Two of these pieces, one turned over, enclose the nose camera of a toy quadcopter. Datum: middle of the pod, x across, y to the rear, z up, mm; the halves meet at z 0.
- Camera: sensor holder 8.5×8.5, from y −3.25 to 1.25; lens hood Ø8.6, its front at y −9.4 and 2.6 long. A lens barrel of Ø7 joins the two. A 6 wide flex leaves to the rear at z 0. The camera is glued into one of the halves.
- Frame: a nest for a barrel lying along x, Ø17.1 and 13.7 wide, open to the front. Pockets on both sides reach x ±8.1, from y 1.4 to 4.6 and z ±1.55.
- The closed pod must hold together by itself until it lies in the frame, and must not rattle or turn there.
- Falls from 1 m with the 50 g craft.
- 200,000 a year.

One mould serves both halves if the piece fits itself when turned over about y. So there is a 1 mm pin at x 6.9 and a 0.92 mm hole at x −6.9. Pressed together, they hold the pod until the frame closes.

It is injection-moulded ABS with 1 mm walls. The barrel, 16.9 mm across and 13.5 mm wide, has 0.1 mm of play in the nest. Tabs out to x ±8 enter the side pockets and stop it turning. Their crush ribs reach z 1.6 where the pocket ends at 1.55, so closing the frame squeezes out the rattle.

A front ring, 11 mm across, shields the lens hood and stands 0.1 mm ahead of it; its mouth is 8.8 mm. Inner ribs take the sensor holder with 0.1 mm of play to front and rear; the glue keeps it from rattling there. A 7 mm wide slot at the rear, half in each piece, passes the flex.

The part in OpenSCAD (millimetres):

```openscad
// Camera pod half.

$fn = 96;

WALL = 1;
RIB = 1;
DRAFT = 1.5;
PLAY = 0.1;  // on each side, between mouldings
GRIP = 0.1;  // by which the crush ribs of both halves together are higher than the frame's pocket
CRUSH_W = 0.6;
POD_D = 16.9;
POD_W = 13.5;
POD_BAND = 8.2;
POD_SIDE_D = 13;
RING_D = 11;
RING_OUT = 9.5;
LENS_D = 8.6;
LENS_HOOD_L = 2.6;
BARREL_D = 7;
SENSOR_W = 8.5;
SENSOR_L = 4.5;
SENSOR_Y = -1;
TAB_Y = 3;
TAB_L = 3;
TAB_H = 1.5;
TAB_OUT = 8;
PIN_D = 1;
PIN_H = 0.8;
PIN_X = (TAB_OUT + POD_W / 2 - WALL) / 2;
PIN_HOLE = 0.92;
RIBBON_W = 6;  // the camera's flex, which widens to 12.5 at its contacts
RIBBON_SLOT_W = RIBBON_W + 1;
RIBBON_SLOT = 1;
RING_CHAMFER = 0.3;
PIN_CHAMFER = 0.15;
eps = 0.01;

// What the draft takes off over a height.
function lean(height, draft = DRAFT) = abs(height) * tan(draft);

// Points of the arc that bulges to the right of the way from a to b.
function arc(a, b, r, steps = 12) =
    let (
        chord = b - a,
        half = asin(norm(chord) / 2 / r),
        middle = atan2(chord.y, chord.x) - 90,
        centre = (a + b) / 2 - r * cos(half) * [cos(middle), sin(middle)]
    )
    [for (i = [0:steps])
        let (angle = middle + half * (2 * i / steps - 1))
        centre + r * [cos(angle), sin(angle)]];

// Half the section of the camera pod's barrel, about the x axis.
module pod_profile(grow) {
    band = POD_BAND / 2 + grow / 3;
    flank = POD_W / 2 + grow;
    top = POD_D / 2 + grow;
    edge = POD_SIDE_D / 2 + grow / 2;
    hull()
        for (side = [0, 1])
            mirror([side, 0])
                polygon(concat(
                    [[0, top], [0, 0], [flank, 0]],
                    arc([flank - lean(edge), edge], [band, top], POD_D / 2)
                ));
}

module barrel(grow) {
    rotate([0, 90, 0])
        rotate_extrude()
            rotate(-90)
                pod_profile(grow);
}

module ring() {
    rotate([90, 0, 0])
        hull() {
            cylinder(d = RING_D, h = RING_OUT - RING_CHAMFER);
            cylinder(d = RING_D - 2 * RING_CHAMFER, h = RING_OUT);
        }
}

module tabs() {
    translate([0, TAB_Y, 0]) {
        cube([2 * TAB_OUT, TAB_L, 2 * TAB_H], center = true);
        // crush ribs, which the frame squeezes as it closes
        for (side = [-1, 1])
            translate([0, side * (TAB_L - CRUSH_W) / 2, 0])
                cube([2 * TAB_OUT, CRUSH_W, 2 * TAB_H + PLAY + GRIP], center = true);
    }
}

module cavity() {
    rib_l = SENSOR_L + 2 * (RIB + PLAY);
    difference() {
        barrel(-WALL);
        // ribs that take the sensor holder
        for (side = [-1, 1])
            translate([side * SENSOR_W / 3 - RIB / 2, SENSOR_Y - rib_l / 2, BARREL_D / 2 - 0.4])
                cube([RIB, rib_l, POD_D]);
    }
    translate([0, SENSOR_Y, 0])
        cube([SENSOR_W, SENSOR_L + 2 * PLAY, SENSOR_W], center = true);
}

module lens_hole() {
    translate([0, -RING_OUT - eps, 0])
        rotate([-90, 0, 0])
            cylinder(r = LENS_D / 2 + PLAY, h = LENS_HOOD_L + 1 + eps);
}

module ribbon_slot() {
    translate([0, POD_D / 2, 0])
        cube([RIBBON_SLOT_W, 4 * WALL, RIBBON_SLOT], center = true);
}

module pin() {
    translate([PIN_X, TAB_Y, -PIN_H])
        hull() {
            cylinder(d = PIN_D - 2 * PIN_CHAMFER, h = PIN_H);  // lead-in
            translate([0, 0, PIN_CHAMFER])
                cylinder(d = PIN_D, h = PIN_H - PIN_CHAMFER + eps);
        }
}

module pin_hole() {
    translate([-PIN_X, TAB_Y, -eps])
        cylinder(d = PIN_HOLE, h = PIN_H + 2 * PLAY + eps);
}

module upper_half() {
    intersection() {
        children();
        translate([-2 * POD_D, -2 * POD_D, 0])
            cube([4 * POD_D, 4 * POD_D, 2 * POD_D]);
    }
}

difference() {
    union() {
        upper_half()
            difference() {
                union() {
                    barrel(0);
                    ring();
                    tabs();
                }
                cavity();
                lens_hole();
                ribbon_slot();
            }
        pin();
    }
    pin_hole();
}
```
